Two spray guns hang below a robot's tool flange on a square post. This part joins post and flange.

Datum: the flange's face, on its axis.
- Flange: 56 mm across, with a 50 mm spigot 6 mm long, four M6 threads on a 40 mm circle at 0, 90, 180 and 270°, a 6 mm pin hole at 45° on it, and a free recess 25 mm across in the middle.
- Post: 24 mm square aluminium, its sides square to the 0° and 90° lines, with two M4 threads in its end, on a 14 mm circle at 45° and 225°.
- Load: 180 N sideways, 140 mm below the datum.
- The guns must come back to the same angle after the flange joint has been opened.
- Overspray settles on everything, and is wiped off.
- One per robot, 300 a year.

The post is screwed on first, from above, and the plate then goes on the flange from below, so neither set of screws may get in the other's way. I turn a disc from 6061-T6, 56 mm across like the flange, and drill it.

The plate is 8 mm thick. The post's M4 heads sink 4 mm into its top, which leaves 4 mm under them. The M6 screws are countersunk from below: their cones reach in to 13.25 mm from the axis, and the post's sides stand at 12 mm. Flush heads are also easier to wipe.

A collar 5 mm high centres the plate on the 6 mm spigot, so the flat faces meet first. A 6 mm pin, pressed into the plate, brings back the guns' angle. The load makes 180 × 0.132 = 24 N m at the post's end, which pulls its far screw with about 1.2 kN, easy for an M4.

The model, in build123d:

```python
"""Post plate. Its collar centres it on the tool flange's spigot. z points up, and the flange's face, the datum, lies at z = -110."""

import math
from typing import NamedTuple
from build123d import *

HAND_LENGTH = 110
LEAD_IN = 0.5
PITCH = {3: 0.5, 4: 0.7, 5: 0.8, 6: 1, 8: 1.25, 10: 1.5, 12: 1.75, 32: 1.5}
CLEAR = {3: 3.4, 4: 4.5, 5: 5.5, 6: 6.6, 8: 9, 10: 11, 12: 14}
COUNTERBORE = {3: 6, 4: 8, 5: 10, 6: 11, 8: 14, 10: 18}
COUNTERSINK = {3: 6.8, 6: 13.5}
PRESS = 0.02
CENTRE = ((0, 0),)
UP = (Align.CENTER, Align.CENTER, Align.MIN)
CUT = Mode.SUBTRACT


def sin(a):
    return math.sin(math.radians(a))


def cos(a):
    return math.cos(math.radians(a))


def ring(pcd, count, start=0, about=(0, 0)):
    """Points on a bolt circle."""
    return [(about[0] + pcd / 2 * cos(start + k * 360 / count), about[1] + pcd / 2 * sin(start + k * 360 / count)) for k in range(count)]


class Seam(NamedTuple):
    """A set of screws along an axis: their heads bear at seat, they enter the thread at mouth."""
    axis: str
    m: int
    length: int
    seat: float
    mouth: float
    at: list

    @property
    def way(self):
        return 1 if self.seat > self.mouth else -1

    @property
    def floor(self):
        """Where the full thread ends, two pitches past the screw's tip."""
        return self.seat - self.way * (self.length + 2 * PITCH[self.m])


TOOL_D = 56
TOOL_SPIGOT = (50, 6)
TOOL_PIN = 6
POST_PLATE_T = 8
POST_TOP_Z = -HAND_LENGTH - POST_PLATE_T
POST_COLLAR = 5
TOOL_SCREWS = Seam("z", 6, 16, POST_TOP_Z, -HAND_LENGTH, ring(40, 4))
TOOL_PIN_AT = ring(40, 1, 45)
POST_SCREWS = Seam("z", 4, 16, -HAND_LENGTH - 4, POST_TOP_Z, ring(14, 2, 45))


def spot(axis, h, p=(0, 0)):
    """The point h along an axis; p gives the other two coordinates, in the order x, y, z."""
    return Vector({"x": (h, *p), "y": (p[0], h, p[1]), "z": (*p, h)}[axis])


def facing(axis, h, way=1, p=(0, 0)):
    """A place at that point whose z looks along the axis, and whose x is the first of the other two."""
    return Location(Plane(spot(axis, h, p), x_dir=spot(axis, 0, (1, 0)), z_dir=spot(axis, way)))


def outline(plane, points):
    """A closed sketch through points (u, v) or (u, v, corner radius)."""
    if sum(p[0] * q[1] - p[1] * q[0] for p, q in zip(points, points[1:] + points[:1])) < 0:
        points = points[::-1]
    with BuildSketch() as sketch:
        Polygon(*[p[:2] for p in points], align=None)
        for u, v, *radius in points:
            if radius and radius[0]:
                fillet(sketch.vertices().sort_by_distance((u, v, 0))[0], radius[0])
    return plane * sketch.sketch.face()


def barrel(axis, d, a, b, at=CENTRE, mode=Mode.ADD):
    with Locations(*[facing(axis, min(a, b), 1, p) for p in at]):
        Cylinder(d / 2, abs(b - a), align=UP, mode=mode)


def turned(axis, profile, at=CENTRE, mode=Mode.ADD):
    """A profile of (radius, place along the axis[, corner radius]) revolved about each point."""
    with BuildPart(mode=Mode.PRIVATE) as one:
        revolve(outline(Plane.XZ, profile), Axis.Z)
    with Locations(*[facing(axis, 0, 1, p) for p in at]):
        add(one.part, mode=mode)


def seat(axis, d, mouth, floor, at=CENTRE):
    """A bore with a lead-in at its mouth."""
    out = 1 if mouth > floor else -1
    turned(axis, [(0, floor), (d / 2, floor), (d / 2, mouth - out * LEAD_IN), (d / 2 + LEAD_IN, mouth), (0, mouth)], at, CUT)


def drilled(seam, sunk_from=None):
    """Clearance holes for a seam, counterbored from a face if one is given."""
    barrel(seam.axis, CLEAR[seam.m], seam.seat, seam.mouth, seam.at, CUT)
    if sunk_from is not None:
        barrel(seam.axis, COUNTERBORE[seam.m], sunk_from, seam.seat, seam.at, CUT)


def countersunk(seam):
    r = COUNTERSINK[seam.m] / 2
    turned(seam.axis, [(0, seam.seat), (r, seam.seat), (0, seam.seat - seam.way * r)], seam.at, CUT)


low, top, r = POST_TOP_Z, -HAND_LENGTH, TOOL_D / 2
with BuildPart() as plate:
    turned("z", [(0, low), (r - LEAD_IN, low), (r, low + LEAD_IN), (r, top + POST_COLLAR), (0, top + POST_COLLAR)])
    seat("z", TOOL_SPIGOT[0], top + POST_COLLAR, top)
    drilled(TOOL_SCREWS)
    countersunk(TOOL_SCREWS)
    drilled(POST_SCREWS, top)
    barrel("z", TOOL_PIN - PRESS, low, top, TOOL_PIN_AT, CUT)

result = plate.part
```
